Behind one leg of a rolling gantry, a steel boom carries the end of an energy chain, and this piece joins the boom to the leg. With x measured rearward from the leg's middle, the leg's rear face is at x = 20 and 40 wide, with 4 mm corner radii. The boom lies on top, begins at x = 60, and is held by two M8 screws at x = 85 and 115. It weighs 1.3 kg with its middle at x = 272; allow another 20 N from chain and lines at x = 465. The fixture gets turned upside down, and stray welding current passes through this joint. Six a year.

Bright S235 square bar, 20 x 20, needs only sawing and tapping, and its drawn top face is flat enough to seat the boom. It welds to the middle of the leg's flat with room for a fillet all round.

The highest moment is at the leg's face: 13 N × 0.252 + 20 N × 0.445 = 12.2 N m. On a 20 mm square that gives 12,200 / 1,333 = 9 MPa. At the first screw hole only 12 mm of width is left, and 10 N m gives 10,000 / 800 = 13 MPa at most.

I cut it 110 long, so it ends at x = 130, 15 beyond the second screw. Two M8 threads run right through the 20 mm depth. The boom sits on bare metal, for the current's sake.

The model, in build123d:

```python
"""Chain tongue. x runs along the rails from the leg's middle; the boom lies on z = 0, on bare metal."""

from build123d import *

UP = (0, 0, 1)
HIGH = (Align.CENTER, Align.CENTER, Align.MAX)
PITCH = {4: 0.7, 5: 0.8, 6: 1, 8: 1.25, 10: 1.5}
TAP_DRILL = {4: 3.3, 5: 4.2, 6: 5, 8: 6.8, 10: 8.5}
THREAD_DEPTH = {4: 10, 5: 13, 6: 14, 8: 17, 10: 17}
LEG = 40
TONGUE = 20
TONGUE_L = 110
BOOM_SCREW_YS = (85, 115)


def on(normal, points):
    """Places on a face that looks along normal."""
    return Locations(*[Plane(tuple(p), z_dir=normal).location for p in points])


def drilled(d, depth):
    Cylinder(d / 2, depth, align=HIGH, mode=Mode.SUBTRACT)


def tapped(m, through=None):
    drilled(m, through or THREAD_DEPTH[m])
    if not through:
        drilled(TAP_DRILL[m], THREAD_DEPTH[m] + 3 * PITCH[m])


BOOM_SCREWS = [(y, 0, 0) for y in BOOM_SCREW_YS]

with BuildPart() as tongue:
    with Locations((LEG / 2, 0)):
        Box(TONGUE_L, TONGUE, TONGUE, align=(Align.MIN, Align.CENTER, Align.MAX))
    with on(UP, BOOM_SCREWS):
        tapped(8, TONGUE)

result = tongue.part
```
